On the input shaft of a gear reducer, a flexible bearing sits on an oval cam and must not walk off its front end. This part keeps it there by passing its push to the next ball bearing.

Datum: front face of the flexible bearing's inner ring.
- That ring is 71.12 × 77.05 mm when round; the cam makes it oval by 0.5 mm in radius either way. The cam ends 0.2 mm below the datum.
- The ball bearing's inner ring, 60 × 66.3 mm, starts at +3.52. Its outer ring, which stands still, begins at 71.7 mm diameter.
- The shaft between them is 60.015 mm.
- Axial push up to 700 N when the load drives the gear backward.
- It turns with the shaft at up to 4,000 rpm, in grease.
- Yearly quantity 1,500.

The two rings to be bridged differ in size, so the collar is stepped. A 75 mm disc, 1.5 mm thick, reaches past the oval ring's 72.1 mm widest bore and stays within its 76.05 mm narrowest outside. A 64 mm hub then bears on the ball bearing's inner ring alone, 3.8 mm short of the outer ring.

A plain 75 mm sleeve would be simpler but would rub on that still outer ring.

At 700 N the hub's end carries less than 3 MPa. The push enters the disc about 5.6 mm further out than it leaves the hub, which tries to dish the collar: 700 × 5.6 / 2π = 620 N mm, on a ring section of about 5 mm³, gives some 125 MPa. C45 yields above 300 MPa, so it is ample. The collar is turned from tube, parted off and faced to its 3.52 mm width. Its 60.1 mm bore slides over the shaft with 0.085 mm play, since the bearings on either side hold it endwise. A 0.4 mm radius joins disc and hub.

CAD program (build123d, mm):

```python
"""Collar. z runs forward along the shaft from the reducer's rear face; the datum, the flexible bearing's front face, is at z = 63.48."""

from build123d import *

SPLINE_Z = 49  # rear face of the flexible bearing's inner ring
BREAK = 0.3  # chamfer of small edges
ROOT = 0.4  # radius between disc and hub
SHOULDER_D = 64
CAM_W = 14.48
CAM_Z = SPLINE_Z
CAM_SHOULDER_D = 75
COLLAR_DISC, COLLAR_BORE = 1.5, 60.1
FRONT_BEARING_Z = 67


def C(size):
    """A chamfered corner of a section."""
    return chamfer, size


def R(size):
    """A rounded corner of a section."""
    return fillet, size


def section(*corners):
    """Half section of a turned piece through corners (diameter, z), each with its C() or R() if it has one."""
    with BuildSketch() as half:
        Polygon(*[(d / 2, z) for d, z, *_ in corners], align=None)
        for d, z, *edge in corners:
            for how, size in edge:
                how(half.vertices().sort_by_distance((d / 2, z, 0))[0], size)
    return Plane.XZ * half.sketch


z = CAM_Z + CAM_W
with BuildPart() as collar:
    revolve(section(
        (COLLAR_BORE, z, C(BREAK)), (CAM_SHOULDER_D, z, C(BREAK)), (CAM_SHOULDER_D, z + COLLAR_DISC, C(BREAK)),
        (SHOULDER_D, z + COLLAR_DISC, R(ROOT)), (SHOULDER_D, FRONT_BEARING_Z, C(BREAK)), (COLLAR_BORE, FRONT_BEARING_Z, C(BREAK))), Axis.Z)

result = collar.part
```
